- Job: the visible skin over the nose and left flank of a robotic mower's sealed top cover.
- Datum: x = 0 at the rear axle, nose toward −x; y to the right; z from the ground.
- Cover beneath: its rim starts at x −423, z 122, and its dome rises to z 198. Five flat seats with 4 mm holes, reached from below, lie at (−394, ±78, 135), (−271, ±138, 150) and (−195, −139, 150).
- Trim behind: front edge at x −254. On the left its edge runs back along y −121 and meets the flank at x −110; on the right it meets the flank at x −218.
- A camera neck passes through, 77.6 mm wide with square corners at its front, x −395, 76 mm wide from x −357 to −347, then 50 mm wide to −312.
- Two rain-sensing pins at x −233 ± 3, y −149, tops at z 144, need open sky.
- Sun, hose water, and a hand's push of 100 N.
- 20,000 a year.

The hood is a large white surface that lives in the sun, so I mould it in ASA, which keeps its colour without paint. The wall is 2.8 mm thick.

Five bosses, 7.4 mm across with 2.8 mm pilot holes, reach down to the cover's seats. They take 3.5 mm thread-forming screws from below. The holes end under the skin, so no screw shows and no rain enters there.

The rear edge follows the trim's outline with a gap of 0.8 mm. On the left the hood runs on beside the trim as a long tongue, which is why that side has a third boss.

The opening for the camera neck is 79 mm wide and then 53 mm, which leaves 0.7 mm on each side at the neck's front and 1.5 mm farther back. The opening's two front corners are rounded to only 1 mm, which leaves 0.7 mm at the neck's square corners too. A radius of 3 mm would clear them by less than 0.1 mm, and the parts could touch. A window of about 24 × 13 mm bares the rain pins, with a collar 7.5 mm deep round it. As far back as x −160 the lower edge lies at z 129, 7 mm above the cover's rim, so water runs out underneath.

The part in FreeCAD (millimetres):

```python
"""Hood."""

import math

import FreeCAD as App
import Part
from FreeCAD import Vector

SKIN = 2.8  # hood, trim and small shells
PILOT = {2.9: 2.3, 3.5: 2.8, 3.9: 3.1, 4.8: 3.8}  # cored holes for thread-forming screws
BOSS = {2.9: 6.2, 3.5: 7.4, 3.9: 8.2, 4.8: 10.0}
SKIN_ROWS = [(122, -443, 73, -374, 169), (135, -431, 68, -357, 164), (148, -416, 62, -338, 157), (162, -394, 56, -314, 145),
             (180, -357, 50, -284, 122), (198, -311, 42, -258, 95), (208, -270, 35, -243, 79), (215.5, -234, 30, -223, 67)]
HOOD_RIM = [(-431, 68, 60), (-357, 164, 45), (-158, 164, 16), (-111, 145, 10), (-30, 145, 2)]
HOOD_EDGE = [(-480, 129), (-160, 129), (-110, 158), (0, 158)]  # x, z of the lower edge
TRIM_END, TRIM_GAP, RIM_LEAN = -66, 0.8, 1.5
TRIM = [(-254, -98, 12), (-230, -121, 16), (-144, -121, 10), (-116, -133, 5), (-110, -141, 3), (-112, -175, 1), (TRIM_END, -175, 1),
        (TRIM_END, 175, 1), (-218, 175, 1), (-220, 150, 12), (-254, 100, 16)]
HOOD_SEATS = [(-394, -78, 135), (-394, 78, 135), (-271, -138, 150), (-271, 138, 150), (-195, -139, 150)]  # all outside the main seal
RAIN_X = -233
RAIN_OPENING, RAIN_COLLAR = (RAIN_X - 12, RAIN_X + 12, -160.5, -147, 5), 7.5


def tan(degrees):
    return math.tan(math.radians(degrees))


def both(half):
    """A symmetric outline from its right half, nose first."""
    return [(x, -y, r) for x, y, r in half] + half[::-1]


def rect(x0, x1, y0, y1, r):
    return [(x0, y0, r), (x1, y0, r), (x1, y1, r), (x0, y1, r)]


def sides(corners):
    """A point, the direction and the inward normal of each side of an anticlockwise outline."""
    points = [Vector(c[0], c[1], 0) for c in corners]
    ways = [(b - a).normalize() for a, b in zip(points, points[1:] + points[:1])]
    return [(p, w, Vector(-w.y, w.x, 0)) for p, w in zip(points, ways)]


def outline(corners, z=0.0, inset=0.0):
    """The rounded outline at height z, moved in by inset (one number, or one for each side)."""
    lines, arcs = sides(corners), []
    insets = inset if isinstance(inset, list) else [inset] * len(corners)
    for k, (p, w, n) in enumerate(lines):
        w0 = lines[k - 1][1]
        turn = math.atan2(w0.cross(w).z, w0.dot(w))
        corner = p + (w0 * insets[k] - w * insets[k - 1]) * (-1 / math.sin(turn)) + Vector(0, 0, z)
        r = max(corners[k][2] - math.copysign(1, turn) * (insets[k] + insets[k - 1]) / 2, 0.5)
        run = r * math.tan(abs(turn) / 2)
        arcs.append((corner - w0 * run, corner + (w - w0).normalize() * (r / math.cos(turn / 2) - r), corner + w * run))
    edges = []
    for arc, following in zip(arcs, arcs[1:] + arcs[:1]):
        edges += [Part.Arc(*arc).toShape(), Part.LineSegment(arc[2], following[0]).toShape()]
    return Part.Wire(edges)


def prism(corners, z0, z1, draft, inset=0.0):
    """An outline drawn from z0 to z1, narrowing by the draft."""
    if not draft:
        return Part.Face(outline(corners, z0, inset)).extrude(Vector(0, 0, z1 - z0))
    return Part.makeLoft([outline(corners, z0, inset), outline(corners, z1, inset + abs(z1 - z0) * tan(draft))], True, True)


def stack(rows, wall=0.0):
    """A smooth solid through outlines (z, corners) that narrow upward; with wall, the room under a shell of that thickness."""
    lines, wires = [sides(corners) for _, corners in rows], []
    for i, (z, corners) in enumerate(rows):
        insets = []
        for k in range(len(corners)):
            slopes = []
            for j in range(max(i - 1, 0), min(i + 1, len(rows) - 1)):
                middle = (lines[j + 1][k][0] + lines[j + 1][(k + 1) % len(corners)][0]) * 0.5
                slopes.append(math.atan2(rows[j + 1][0] - rows[j][0], (middle - lines[j][k][0]).dot(lines[j][k][2])))
            insets.append(wall * math.tan(sum(slopes) / len(slopes) / 2))
        wires.append(outline(corners, z - wall, insets))
    return Part.makeLoft(wires, True, False, False, 8)


def boss(x, y, root, tip, d, draft=0.75):
    """A drafted boss or core pin, d across at its tip."""
    h = abs(tip - root)
    return Part.makeCone(d / 2 + h * tan(draft), d / 2, h, Vector(x, y, root), Vector(0, 0, math.copysign(1, tip - root)))


def core_pin(x, y, mouth, end, d):
    """A cored hole that is d across at its mouth and narrows by its draft."""
    return boss(x, y, mouth, end, d - 2 * abs(end - mouth) * tan(0.55), 0.55)


def block(x0, x1, y0, y1, z0, z1):
    return Part.makeBox(x1 - x0, y1 - y0, z1 - z0, Vector(x0, y0, z0))


def across(points, y0=-260, y1=260):
    """A side profile (x, z) drawn across the mower."""
    profile = Part.makePolygon([Vector(x, y0, z) for x, z in points + points[:1]])
    return Part.Face(profile).extrude(Vector(0, y1 - y0, 0))


def under(line):
    return across([*line, (line[-1][0], -20), (line[0][0], -20)])


def body_row(nose, nose_y, shoulder, half, tail, radius):
    return both([(nose, nose_y, radius), (shoulder, half, radius * 0.75), (tail, half, 6)])


def skin_form(t):
    """The skin that hood and trim share, t inside its surface."""
    rows = [(z, body_row(*row, -20 - k, 60 - 5 * k)) for k, (z, *row) in enumerate(SKIN_ROWS)]
    return stack(rows, t).common(prism(both(HOOD_RIM), 128, 230, RIM_LEAN, t))


def hang_bosses(seats, form):
    """Bosses that reach down to the cover's seats."""
    return [boss(x, y, z + 24, z, BOSS[3.5]).cut(core_pin(x, y, z, z + 24, PILOT[3.5])).common(form) for x, y, z in seats]


outer = skin_form(0)
middle = skin_form(SKIN / 2)

hood = outer.cut(skin_form(SKIN))
hood = hood.cut(under(HOOD_EDGE))
hood = hood.cut(prism(TRIM, 120, 230, 0, -TRIM_GAP))
hood = hood.cut(block(TRIM_END - 2, 0, -200, 200, 120, 230))
# opening for the camera pod, whose square front corners need a small radius, and the rain sensor's window with its collar
hood = hood.cut(prism(both([(-396, 39.5, 1), (-345.5, 39.5, 3), (-339.5, 26.5, 2), (-309.5, 26.5, 5)]), 140, 230, 0))
collar = prism(rect(*RAIN_OPENING), 135, 180, -0.6, -1.5).common(middle)
hood = hood.fuse(collar.cut(outer.translated(Vector(0, 0, -RAIN_COLLAR))))
hood = hood.cut(prism(rect(*RAIN_OPENING), 135, 180, -0.6, 0.2))
hood = hood.multiFuse(hang_bosses(HOOD_SEATS, middle))

result = hood
Part.show(result)
```
